- Carries one soft gripper finger on a moving jaw. 2,000 a year, but dealers will ask for altered shapes in small lots.
- Datum: y outward from the hand's middle plane with the jaw open; z toward the fingertip from the end of the jaw's blade.
- Jaw: a blade 8 mm thick, from y 53.5 to 81, with M3 threads through it at y 57.5 and 66.5, z -5.5.
- Finger: 26 mm thick, centred on the blade, inner face at y 41.5, root at z 4. It takes 2.9 mm tapping screws from the front at (46, 8.5), (76, 8.5) and (76, 42).
- Nothing may pass the finger's inner face, or the hand's cover at z -17.
- Load: outward at the fingertip, z 128: 140 N at peak, 70 N steadily.
- Dry laboratory use.

Small lots of altered shapes rule out a mould, so I print it in PETG.

A block straddles the blade in an 8.4 mm slot, open on the outer side. A print strays by about 0.2 mm, so a slot of 8.1 mm, which leaves 0.1 mm in all, could jam. The play lies in front of the blade: the screws draw the slot's back wall against it, and the finger stays centred. A 5 mm cheek on the front runs up beside the finger and takes its three screws. It is printed lying on that cheek, so the layers run along the load and the grip does not peel them apart.

The fingertip force tilts the holder about the blade's outer corner: 140 x 128 = 17.9 N m. The slot's roof, 4 mm thick, bears on the blade's end, and the two M3 hold the rest. The farther one carries about 550 N. Over 9 mm of plastic that is 550/(3 x 9) = 20 MPa, bearable as a peak but not for steady use. The steady 70 N makes it 20 x 70/140 = 10 MPa, about a fifth of PETG's strength, which it can bear for long.

The lower corners are cut away at a slant, and the lowest point stays 2 mm clear of the cover.

The part in CadQuery (millimetres):

```python
"""Right finger holder. A block that straddles the jaw, and a cheek on its front that carries the finger. Side -1 is the mirrored one.

Here z is measured from the hand's flange, so the end of the jaw's blade lies at z = 85; x points to the front."""

import cadquery as cq

CLEARANCE = {2: 2.4, 2.5: 2.9, 3: 3.4, 4: 4.5, 6: 6.6, 8: 9}
STROKE = 40
JAW_Y = (53.5, 81)
BLADE_T = 8
BLADE_END = 85
HOLDER_SCREWS = [(57.5, 79.5), (66.5, 79.5)]
FINGER_W = 26
FINGER_ROOT = 89
PAD_T = 1.5
CHEEK_T = 5
FINGER_SCREWS = [(76, 93.5), (46, 93.5), (76, 127)]
side = 1

inner = STROKE + PAD_T
shoulders = [(inner, 76), (inner + 6, 70), (66, 70), (81, 83)]
holder = (
    cq.Workplane("YZ")
    .polyline([*shoulders, (81, FINGER_ROOT), (inner, FINGER_ROOT)])
    .close()
    .extrude(FINGER_W / 2, both=True)
)
cheek = (
    cq.Workplane("YZ", origin=(FINGER_W / 2, 0, 0))
    .polyline([(48, 99), (inner, 99), *shoulders, (81, 127)])
    .threePointArc((75.5, 132.5), (70, 127))
    .threePointArc((65, 107), (48, 99))
    .close()
    .pushPoints(FINGER_SCREWS)
    .circle(1.6)
    .extrude(CHEEK_T)
)
# all the play lies in front; the screws draw the back wall against the blade
blade = cq.Workplane("XY", origin=(0.2, JAW_Y[0] - 0.2, BLADE_END - 20)).box(
    BLADE_T + 0.4, 40, 20, centered=(True, False, False)
)
screws = (
    cq.Workplane("YZ")
    .pushPoints(HOLDER_SCREWS)
    .circle(CLEARANCE[3] / 2)
    .extrude(-FINGER_W)
)
holder = holder.union(cheek).cut(blade).cut(screws)
if side < 0:
    holder = holder.mirror("XZ")

result = holder
```
